This is the vacuum-tight foot of a turbomolecular pump, 1,500 a year, which passes 400 W to cooling water. On its axis, heights from the floor and angles from +x, it locates a housing (bore 176 at 78; six M6 from below on 196, 56° apart about 0°), drag stator (160 at 88), motor column (62 at 48; three M4 on 80; gas arrives on 80 at -140°), bearing holder (32 at 24; three M3 on 40), oil catcher (44 at 34.5) and oil cover (50 at 4.5; four M3 on 62). Outside it takes an electronics box (four M4, 96 × 36) and a 20 mm feedthrough on a flat 92 from the axis at 180°, an M22 outlet that faces -106°, G 1/8 purge at -90° and vent at -60°, a water block with an 8 mm loop of 44 radius, and four M8 anchors on 140 × 90.

Aluminium 6061-T6 spreads the heat and keeps about 1.5 litres of metal near 4 kg. The base is turned from bar, then milled and drilled. The housing's spigot and the bearing's bore are cut in one chucking, because together they centre the rotor in its stators.

The spigot is 175.93 mm and carries an O-ring groove 2.25 mm deep. With the play in the bore, a 3 mm cord is squeezed by 24%, while the flange below it gives a metal stop.

The foot is only 184 mm across under a 214 mm ring. The M6 heads sit on a 98 mm radius in 11 mm counterbores. Four of them just clear the foot; the two nearest the electronics box sit deep in the foot's corners. A key reaches all six from below.

The passages in from the sides are straight drillings. The outlet runs 61 mm in to a slot under the gas holes. Behind the feedthrough a 20 mm bore, 52 mm deep, stows the slack of the motor leads before it narrows to 12 mm. A groove round the oil well beds the cooling loop.

The part in CadQuery (millimetres):

```python
"""Base."""

import math
import cadquery as cq

PITCH, CLEARANCE, COUNTERBORE = {2.5: 0.45, 3: 0.5, 4: 0.7, 6: 1, 8: 1.25}, {2.5: 2.9, 3: 3.4, 4: 4.5, 6: 6.6}, {4: 8, 6: 11}
COLUMN_TAP = (4, 9.5)
HOLDER_TAP = (3, 7)
COVER_TAP = (3, 9)
FEED_TAP = (3, 8)
CASE_TAP = (4, 8.5)
COOLER_TAP = (4, 10)
MOUNT_TAP = (8, 16)
BODY_D = 214
BOLTS, BOLT_CIRCLE, BOLT_SPAN, BOLT_SEAT = 6, 196, 280, 64.5
BASE_H, FOOT_D, RING_Z = 78, 184, 57.5
FOOT_FLAT, RING_FLAT = 106, 120  # ways that the flats beside the drive face
RECESS_W, RECESS_H, RECESS_Y = 82, 18, -56.5
MOUNTS = (140, 90)  # four holes in the underside anchor the pump or take its feet
SPIGOT_D, SPIGOT_H, SEAL_Z, POCKET_D, POCKET_Z = 175.93, 10, 80.5, 160, 48
ROOM_D, ROOM_Z, HOLDER_D, HOLDER_Z, WELL_D = 62, 37, 32, 24, 50
PORT_Z, OUTLET_OFFSET, PURGE_ANGLE, VENT_Z, VENT_ANGLE = 35.5, 22, -90, 68.5, -60
OUTLET_D, OUTLET_DEPTH, PURGE_D, PURGE_DEPTH, LEAD_D, LEAD_DEPTH = 20.5, 61, 7, 65, 12, 66
STOW_D, STOW_DEPTH = 20, 52  # behind the feedthrough, for the slack with which its leads are soldered outside the base
PROBE_D, PROBE_L, PROBE_R, PROBE_ANGLE = 3, 10, 26.5, 158  # thermistor beside the bearing's seat
SPOT_D, SPOT_DEPTH, PORT_SEAL_D, SEAL_DEPTH, PORT_DEPTH, PURGE_CORE, VENT_CORE = 15.5, 0.5, 13.4, 1.15, 14, 17, 28
G18 = 9.73
G18_CORE = 8.8
WATER_Z = 9
COOLER_W = 24
COOLER_ROOM = (122, 25)
COOLER_ROOM_R = 5
COOLER_SCREWS = 24
TUBE_R = 44
TUBE_SOCKET = 7
TUBE_GROOVE = 8.2
TUBE_LEG = TUBE_SOCKET - RECESS_Y - COOLER_W
STUB_THREAD = 22
STUB_TAPPED = 17
STUB_SEAL_D = 25.6
GAS_CIRCLE, GAS_D, GAS_SPREAD, GAS_ANGLE, GAS_Z = 80, 14, 13, -140, 38
HOLDER_CIRCLE = 40
COVER_D = 74
COVER_Z = 4.5
COVER_CIRCLE = 62
CATCHER_D = 44
CATCHER_Z = 34.5
ROD_HOLE = 2.7
ROD_CIRCLE = 37
DRIVE_Z = 69
PANEL_T = 10
FEED_SCREWS = 32
FEED_SEAL_D = 24.8
FEED_SEAL_DEPTH = 1.5
CASE_SCREWS = (96, 36)
CASE_SCREWS_Y = -30
FLIP = cq.Location((0, 0, 0), (1, 0, 0), 180)


def polar(radius, angle):
    return radius * math.cos(math.radians(angle)), radius * math.sin(math.radians(angle))


def radial(angle, radius, z, aside=0):
    """A place that faces out from the pump's axis, with its y upward."""
    return cq.Location((0, 0, 0), (0, 0, 1), angle + 90) * cq.Location((aside, -radius, z)) * cq.Location((0, 0, 0), (1, 0, 0), 90)


def corners(size):
    return [(x * size[0] / 2, y * size[1] / 2) for x in (-1, 1) for y in (-1, 1)]


def places(spots, z=0):
    return [cq.Location((x, y, z)) for x, y in spots]


def placed(tool, *locations):
    """Copies of a cutter, one at each location."""
    return cq.Workplane("XY").newObject([tool.val().moved(location) for location in locations])


def section(*points):
    """Half the section of a round piece: (r, z)."""
    return cq.Workplane("XZ").polyline(points).close()


def cylinder(d, height):
    return cq.Workplane("XY").circle(d / 2).extrude(height)


def drilled(d, depth, thread=None, thread_depth=0, tip=140):
    """A hole down from z = 0 that ends in the drill's point, and its thread."""
    mouth = [(thread / 2, -thread_depth), (thread / 2, 0)] if thread else []
    return section((0, 0), (0, -depth - d / 2 * math.tan(math.radians(90 - tip / 2))), (d / 2, -depth), (d / 2, -thread_depth), *mouth).revolve()


def tapped(size, depth):
    return drilled(size - PITCH[size], depth + 3 * PITCH[size], size, depth)


BOLT_SPOTS = [polar(BOLT_CIRCLE / 2, BOLT_SPAN * (i / (BOLTS - 1) - 0.5)) for i in range(BOLTS)]
COLUMN_SPOTS = [polar(GAS_CIRCLE / 2, GAS_ANGLE + 60 + 120 * i) for i in range(3)]
HOLDER_SPOTS = [polar(HOLDER_CIRCLE / 2, 120 * i) for i in range(3)]
ROD_SPOTS = [polar(ROD_CIRCLE / 2, 60 + 120 * i) for i in range(3)]
PROBE_SPOT = polar(PROBE_R, PROBE_ANGLE)
COVER_SPOTS = [polar(COVER_CIRCLE / 2, 45 + 90 * i) for i in range(4)]
COOLER_SPOTS = [(side * COOLER_SCREWS / 2, COOLER_W / 2) for side in (-1, 1)]
CASE_SPOTS = [(x, y + CASE_SCREWS_Y) for x, y in corners(CASE_SCREWS)]
FEED_SPOTS = [(-FEED_SCREWS / 2, 0), (FEED_SCREWS / 2, 0)]
OUTLET = radial(-FOOT_FLAT, FOOT_D / 2, PORT_Z, -OUTLET_OFFSET)
PURGE = radial(PURGE_ANGLE, FOOT_D / 2 - SPOT_DEPTH, PORT_Z)
VENT = radial(VENT_ANGLE, BODY_D / 2 - SPOT_DEPTH, VENT_Z)
FEED = radial(180, FOOT_D / 2, PORT_Z)
SIDE = radial(180, FOOT_D / 2, DRIVE_Z, -PANEL_T / 2)


def base_outline(radius, flat, z=0):
    """A circle with two flats that run out to the drive's face."""
    x, y = polar(radius, flat)
    corner = (radius + FOOT_D / 2 * math.cos(math.radians(flat))) / math.sin(math.radians(flat))
    return (
        cq.Workplane("XY", origin=(0, 0, z))
        .moveTo(x, -y)
        .threePointArc((radius, 0), (x, y))
        .lineTo(-FOOT_D / 2, corner)
        .lineTo(-FOOT_D / 2, -corner)
        .close()
    )


def gas_slot():
    """It leads from the column's gas holes down to the outlet."""
    inner, outer = (GAS_CIRCLE - GAS_D) / 2, (GAS_CIRCLE + GAS_D) / 2
    start, end = GAS_ANGLE - GAS_SPREAD, GAS_ANGLE + GAS_SPREAD
    return (
        cq.Workplane("XY", origin=(0, 0, GAS_Z))
        .moveTo(*polar(outer, start))
        .threePointArc(polar(outer, GAS_ANGLE), polar(outer, end))
        .tangentArcPoint(polar(inner, end), relative=False)
        .threePointArc(polar(inner, GAS_ANGLE), polar(inner, start))
        .tangentArcPoint(polar(outer, start), relative=False)
        .close()
    )


def port(depth):
    """A G 1/8 port with its spot face and the seat of its O-ring."""
    return (
        cylinder(SPOT_D, 2)
        .union(cylinder(PORT_SEAL_D, -SEAL_DEPTH))
        .union(drilled(G18_CORE, depth, G18, PORT_DEPTH))
    )


def tube_path():
    return (
        cq.Workplane("XY")
        .moveTo(TUBE_R, -TUBE_LEG)
        .lineTo(TUBE_R, 0)
        .threePointArc((0, TUBE_R), (-TUBE_R, 0))
        .lineTo(-TUBE_R, -TUBE_LEG)
        .wire()
    )


def cooler_room():
    return (
        cq.Workplane("XY", origin=(0, RECESS_Y + COOLER_W / 2, 0))
        .rect(*COOLER_ROOM)
        .extrude(RECESS_H)
        .edges("|Z")
        .fillet(COOLER_ROOM_R)
    )


seat, top = SPIGOT_D / 2, BASE_H + SPIGOT_H
spigot = section(
    (0, BASE_H), (seat, BASE_H), (seat, SEAL_Z), (seat - 2.25, SEAL_Z), (seat - 2.25, SEAL_Z + 4), (seat, SEAL_Z + 4),
    (seat, top - 1), (seat - 1, top), (0, top),
).revolve()
bore = section(
    (0, 0), (COVER_D / 2 + 0.2, 0), (COVER_D / 2 + 0.2, COVER_Z), (WELL_D / 2 + 0.5, COVER_Z), (WELL_D / 2, COVER_Z + 1.5),
    (WELL_D / 2, HOLDER_Z), (HOLDER_D / 2 + 0.6, HOLDER_Z), (HOLDER_D / 2, HOLDER_Z + 0.6),
    (HOLDER_D / 2, CATCHER_Z), (CATCHER_D / 2, CATCHER_Z), (CATCHER_D / 2, ROOM_Z), (ROOM_D / 2, ROOM_Z),
    (ROOM_D / 2, POCKET_Z - 0.6), (ROOM_D / 2 + 0.6, POCKET_Z),
    (POCKET_D / 2, POCKET_Z), (POCKET_D / 2, top - 0.6), (POCKET_D / 2 + 0.6, top), (0, top),
).revolve()
recess = cq.Workplane("XY", origin=(0, RECESS_Y - FOOT_D / 2, 0)).box(RECESS_W, FOOT_D / 2, RECESS_H, centered=(True, False, False))
tube_groove = (
    cq.Workplane("XZ", origin=(TUBE_R, -TUBE_LEG, 0))
    .slot2D(2 * WATER_Z + TUBE_GROOVE, TUBE_GROOVE, 90)
    .sweep(tube_path())
)

base = (
    base_outline(FOOT_D / 2, FOOT_FLAT).extrude(RING_Z)
    .union(base_outline(BODY_D / 2, RING_FLAT, RING_Z).extrude(BASE_H - RING_Z))
    .union(spigot)
    .cut(bore)
    .cut(recess)
    .cut(cooler_room())
    .cut(tube_groove)
    .cut(gas_slot().extrude(POCKET_Z - GAS_Z))
    .cut(placed(cylinder(STUB_SEAL_D, -SEAL_DEPTH), OUTLET))
    .cut(placed(drilled(OUTLET_D, OUTLET_DEPTH, STUB_THREAD, STUB_TAPPED), OUTLET))
    .cut(placed(port(PURGE_CORE), PURGE))
    .cut(placed(drilled(PURGE_D, PURGE_DEPTH), PURGE))
    .cut(placed(port(VENT_CORE), VENT))
    .cut(placed(drilled(PROBE_D + 0.2, PROBE_L), *places([PROBE_SPOT], ROOM_Z)))
    .cut(placed(cylinder(ROD_HOLE, CATCHER_Z - HOLDER_Z), *places(ROD_SPOTS, HOLDER_Z)))
    .cut(placed(cylinder(FEED_SEAL_D, -FEED_SEAL_DEPTH), FEED))
    .cut(placed(drilled(STOW_D, STOW_DEPTH), FEED))
    .cut(placed(drilled(LEAD_D, LEAD_DEPTH), FEED))
    .cut(placed(tapped(*FEED_TAP), *[FEED * place for place in places(FEED_SPOTS)]))
    .cut(placed(tapped(*CASE_TAP), *[SIDE * place for place in places(CASE_SPOTS)]))
    .cut(placed(cylinder(COUNTERBORE[6], -BOLT_SEAT), *places(BOLT_SPOTS, BOLT_SEAT)))
    .cut(placed(cylinder(CLEARANCE[6], BASE_H - BOLT_SEAT), *places(BOLT_SPOTS, BOLT_SEAT)))
    .cut(placed(tapped(*COLUMN_TAP), *places(COLUMN_SPOTS, POCKET_Z)))
)
for spots, z, tap in (
    (HOLDER_SPOTS, HOLDER_Z, HOLDER_TAP),
    (COVER_SPOTS, COVER_Z, COVER_TAP),
    (corners(MOUNTS), 0, MOUNT_TAP),
    ([(x, y + RECESS_Y) for x, y in COOLER_SPOTS], RECESS_H, COOLER_TAP),
):
    base = base.cut(placed(tapped(*tap), *[place * FLIP for place in places(spots, z)]))

result = base
```
